- Two parallel shafts in a robot's wrist, 43.5 mm apart, must turn at equal speed: the motor's and the reducer's input. This gear joins them.
- Both shaft ends are alike: 19 mm across, 30 mm long from a shoulder, with a 6 × 6 × 20 key and an M6 end thread. A screw and a 26 mm washer hold the gear against the shoulder.
- The shafts point at each other, with their shoulders 48 mm apart along the axis.
- Each gear turns in a greased room of 54 mm bore.
- Peak torque is 8 N m, reversing.
- Centre error, runout and distortion together may reach 0.15 mm.
- 1600 a year, two in each robot.

Equal speed and two identical shaft ends allow one gear for both places, which halves the set-ups. With 29 teeth of module 1.5 the pitch diameter is 43.5 mm, the centre distance. The tips are 46.5 mm across and clear the 54 mm room.

The gear is 32 mm long, 2 mm more than the shaft, so the washer pulls on the gear and not on the shaft's end. The teeth fill only the far 16 mm. With the shoulders 48 mm apart, the two gears overlap over exactly that length, and each plain hub stays clear of its partner's washer.

The tooth force is 8 / 0.0218 = 370 N, about 43 MPa at the root. The steel is 16MnCr5: turned, hobbed and hardened, with the bore ground. The flanks stay as hobbed, with 0.15 mm of backlash in the pair. Above the keyway the hub keeps over 6 mm of wall.

The part in FreeCAD (millimetres):

```python
"""J6 gear."""

import math
import FreeCAD as App
import Part
from FreeCAD import Vector

Z = Vector(0, 0, 1)


def polar(radius, degrees, z):
    return Vector(radius * math.cos(math.radians(degrees)), radius * math.sin(math.radians(degrees)), z)


key_width, key_in_hub = 6, 2.8  # DIN 6885 A
shaft, shaft_length, collar = 19, 37, 7
module, teeth, face, length = 1.5, 29, 16, 32
BACKLASH = 0.05  # of the module, off each gear's teeth: a mesh of module 2 has 0.2, and takes 0.27 of runout, quench distortion and centre error without running tight
SHAFT_SHORT = 2

tip_radius = module * (teeth + 2) / 2
hub_length = shaft_length - collar + SHAFT_SHORT


def tooth_gaps(z):
    """The gaps between involute teeth of 20 degrees; a tooth lies on +x."""
    pressure, pitch_r = math.radians(20), module * teeth / 2
    base_r, root_r = pitch_r * math.cos(pressure), pitch_r - 1.25 * module

    def flank(r, way):
        a = math.acos(min(base_r / r, 1))
        half = (math.pi + 2 * BACKLASH) * module / 4 / pitch_r - (math.tan(pressure) - pressure) + math.tan(a) - a
        return polar(r, way * math.degrees(half), z)

    low, high = root_r + 0.3 * module, tip_radius + 0.1
    outer = Vector(high + 1, 0, z)
    wire = Part.Wire([
        Part.Arc(flank(low, 1), flank(pitch_r, 1), flank(high, 1)).toShape(),
        Part.LineSegment(flank(high, 1), outer).toShape(),
        Part.LineSegment(outer, flank(high, -1)).toShape(),
        Part.Arc(flank(high, -1), flank(pitch_r, -1), flank(low, -1)).toShape(),
        Part.Arc(flank(low, -1), Vector(root_r, 0, z), flank(low, 1)).toShape(),
    ])
    gap = Part.Face(wire).extrude(Z * face)
    return [gap.rotated(Vector(0, 0, 0), Z, 360 * (k + 0.5) / teeth) for k in range(teeth)]


def pinion_section():
    """z = 0 lies on the shaft's collar; the teeth are at the far end."""
    bore, hub, foot = shaft / 2, module * (teeth - 4) / 2, length - face
    points = [
        (bore + 0.5, 0),
        (hub - 0.5, 0), (hub, 0.5), (hub, foot),
        (tip_radius, foot), (tip_radius, length),
        (bore, hub_length), (bore, 0.5),
    ]
    return Part.Face(Part.makePolygon([Vector(r, 0, h) for r, h in [*points, points[0]]]))


gear = pinion_section().revolve(Vector(0, 0, 0), Z, 360)
gear.rotate(Vector(0, 0, 0), Z, 180 / teeth)  # the seam lies in a tooth gap and in the keyway
gear = gear.cut(tooth_gaps(length - face))
keyway = Part.makeBox(shaft / 2 + key_in_hub, key_width, hub_length, Vector(0, -key_width / 2, 0))
gear = gear.cut(keyway).removeSplitter()

result = gear
Part.show(result)
```
